Design the turning top of a drone's outer-rotor motor. It joins magnet ring, shaft and propeller.

Heights are from the upper bearing's top face, up positive.
- Bearing: inner ring 4 to 5.6 mm across; the outer ring, from 5.9 mm, must not be touched, nor the fixed post round it, 13 mm across with its top at 0.
- Shaft: 4.02 mm, pressed in, with a flat at +4.3 for an M3 set screw. It runs through to +11.5 and centres the propeller.
- Magnet ring: 50.6 mm bore, 53 mm outside, top edge at +0.5; glued on. Its magnets inside end at −1.8.
- Winding: 26 to 42 mm across, reaching −0.1. Stator: 46 mm across, up to −1.8.
- Propeller: seat at +7, two M3 screws 12 mm apart that reach 5 mm in.
- 0.7 N m, 30 N lift, up to 6,000 rpm. The winding needs cooling air.
- 480 a year.

Magnets, shaft and propeller must share one axis, so hub, bore and rim are turned. Vents and propeller threads are then milled, and the set screw's thread is cut in a jig. Aluminium 7075 gives strong threads for screws that come out whenever a propeller is changed.

The disc is 53 mm across and 2 mm thick, with its underside 0.6 mm above the winding. A rim 2 mm deep enters the magnet ring with 0.04 mm for glue and ends 0.3 mm above the magnets. A 5.4 mm collar, 0.5 mm high, touches only the bearing's inner ring.

The hub is 20 mm across. Its threads run 6.5 mm deep, so a screw that reaches 5 mm in ends inside them, 2 mm above the bearing's post.

Six curved vents, 8 mm wide, leave spokes about 4 mm across. At their 17.5 mm radius 0.7 N m is 40 N, under 7 N a spoke.

The part in build123d (millimetres):

```python
"""Bell. The upper bearing's top face, from which the brief counts heights, is at z = 16.5 (POST_Z)."""

from build123d import *

M3 = 3
EDGE = 0.3  # chamfer on the hub's top edge
POST_Z = 16.5
SHAFT_D = 4
BELL_D = 53
RING_BORE = 50.6
BELL_Z, BELL_T, BELL_CHAMFER, RIM_H, RIM_T, GLUE_PLAY = 17, 2, 1, 2, 1.8, 0.04
HUB_D, HUB_Z, COLLAR_D = 20, 23.5, 5.4
VENTS, VENT_R, VENT_W, VENT_ARC = 6, 17.5, 8, 20
GRUB_Z = 20.8
PROP_BOLTS = [(-6, 0), (6, 0)]  # the usual seat: a 4 mm pilot and two M3, 12 apart
UP = (Align.CENTER, Align.CENTER, Align.MIN)
DOWN = (Align.CENTER, Align.CENTER, Align.MAX)
CUT = Mode.SUBTRACT

rim = (RING_BORE - GLUE_PLAY) / 2
with BuildPart() as bell:
    with Locations((0, 0, BELL_Z)):
        Cylinder(BELL_D / 2, BELL_T, align=UP)
        chamfer(bell.edges().sort_by(Axis.Z)[-1], BELL_CHAMFER)
        Cylinder(HUB_D / 2, HUB_Z - BELL_Z, align=UP)
        chamfer(bell.edges().sort_by(Axis.Z)[-1], EDGE)
        Cylinder(rim, RIM_H, align=DOWN)  # enters the magnet ring
        Cylinder(rim - RIM_T, RIM_H, align=DOWN, mode=CUT)
        Cylinder(COLLAR_D / 2, BELL_Z - POST_Z, align=DOWN)  # bears on the upper bearing's inner ring
    Cylinder(SHAFT_D / 2, HUB_Z, align=UP, mode=CUT)
    with BuildSketch(Plane.XY.offset(BELL_Z)):
        for k in range(VENTS):
            SlotArc(Edge.make_circle(VENT_R, start_angle=360 * k / VENTS - VENT_ARC / 2, end_angle=360 * k / VENTS + VENT_ARC / 2), VENT_W)
        with Locations(*PROP_BOLTS):
            Circle(M3 / 2)
    extrude(amount=HUB_Z - BELL_Z, mode=CUT)
    with Locations(Location((0, 0, GRUB_Z), (-90, 0, 0))):
        Cylinder(M3 / 2, HUB_D / 2, align=UP, mode=CUT)

result = bell.part
```
